A worm wheel must drive a telescope's shaft, yet slip at 22 Nm; this hub sits under the wheel, centres it and takes the torque. Heights run along the shaft from the middle of its bearings, whose last inner ring, 27 mm across, ends at 17 mm and needs 0.5 mm of end float. The shaft is 20 mm, with a 6 mm cross hole at 31.25 mm. The wheel has a 44 mm bore and lies from 27 to 37 mm, between cork linings 108 x 72 x 1 mm. Above, a plate that springs press down with 700 N, with a recess 46 mm wide, whose floor is at 42 mm, is driven by two 5 mm pins 16 mm off the axis, square to the cross hole. It sinks as the linings wear, by 1.5 mm at most. A code ring 104 x 86 x 0.5 mm, read from below, must run true just under 20 mm. Annual need: 600.

The wheel must run true to the shaft, so friction face, boss and bore are turned in one chucking, from 6061 aluminium.

The disc is 110 mm across and 6 mm thick, from 20 to 26 mm, and backs the whole lining. The boss is 43.94 mm, which lets the wheel turn freely while slipping. It ends at 40.5 mm, so the plate can sink 1.5 mm before it touches. Underneath, a step of 85.96 mm centres the code ring, which is glued on. A 26 mm nose ends at 17.5 mm, faces only the bearing's inner ring and leaves the float.

The cross pin carries 22 / 0.02 = 1,100 N on each side of the shaft. It alone also holds the hub against the springs, 700 / 2 = 350 N a side along the shaft, so each side bears 1,154 N in all. A 40 mm pin reaches 10 mm into the boss there, which makes about 19 MPa. The plate passes half the torque through its pins, 11 / (2 x 0.016) = 344 N each. Their holes are reamed to 4.98 mm for a press fit.

The model, in OpenSCAD:

```openscad
// Clutch hub.

$fn = 96;

HOUSING_END = 17;
AXIS_D = 20;
END_FLOAT = 0.5;
WHEEL_Z = 32;
WHEEL_W = 10;
LINING_T = 1;
CLUTCH_D = 110;
CLUTCH_T = 6;
CLUTCH_BOSS = 44;
// the plate's middle is raised over the hub's boss, with room for the linings to wear
CLUTCH_RISE = 4;
CLUTCH_WEAR = 1.5;
CLUTCH_LOW = WHEEL_Z - WHEEL_W / 2 - LINING_T - CLUTCH_T;
CLUTCH_FACE = WHEEL_Z + WHEEL_W / 2 + LINING_T;
CODE_BORE = 86;
CODE_T = 0.5;
REGISTER_D = CODE_BORE - 0.04;  // centres the code ring on this hub
HUB_PIN_Z = 31.25;
DRIVE_PIN_R = 16;
DRIVE_PIN_TIGHT = 4.98;

nose = HOUSING_END + END_FLOAT;
face = CLUTCH_LOW + CLUTCH_T;
top = CLUTCH_FACE + CLUTCH_RISE - CLUTCH_WEAR;
boss = CLUTCH_BOSS - 0.06;

edge = 0.5;       // chamfer of the rim and the boss
bore_edge = 0.3;  // chamfer of the bore's top

// Revolves a half section of corners [diameter, z] about Z.
module turned(corners) {
    rotate_extrude($fn = 192)
        polygon([for (c = corners) [c[0] / 2, c[1]]]);
}

module hub() {
    turned([
        [AXIS_D, nose],
        [26, nose],
        [26, CLUTCH_LOW - CODE_T],
        [REGISTER_D, CLUTCH_LOW - CODE_T],
        [REGISTER_D, CLUTCH_LOW],
        [CLUTCH_D - 2 * edge, CLUTCH_LOW],
        [CLUTCH_D, CLUTCH_LOW + edge],
        [CLUTCH_D, face - edge],
        [CLUTCH_D - 2 * edge, face],
        [boss, face],
        [boss, top - edge],
        [boss - 2 * edge, top],
        [AXIS_D + 2 * bore_edge, top],
        [AXIS_D, top - bore_edge]
    ]);
}

module hub_pin() {
    translate([0, 0, HUB_PIN_Z])
        rotate([0, 90, 0])
            cylinder(d = 6, h = 2 * CLUTCH_D, center = true);
}

module drive_pins() {
    for (y = [DRIVE_PIN_R, -DRIVE_PIN_R])
        translate([0, y, 0])
            cylinder(d = DRIVE_PIN_TIGHT, h = top + 1);
}

difference() {
    hub();
    hub_pin();
    drive_pins();
}
```
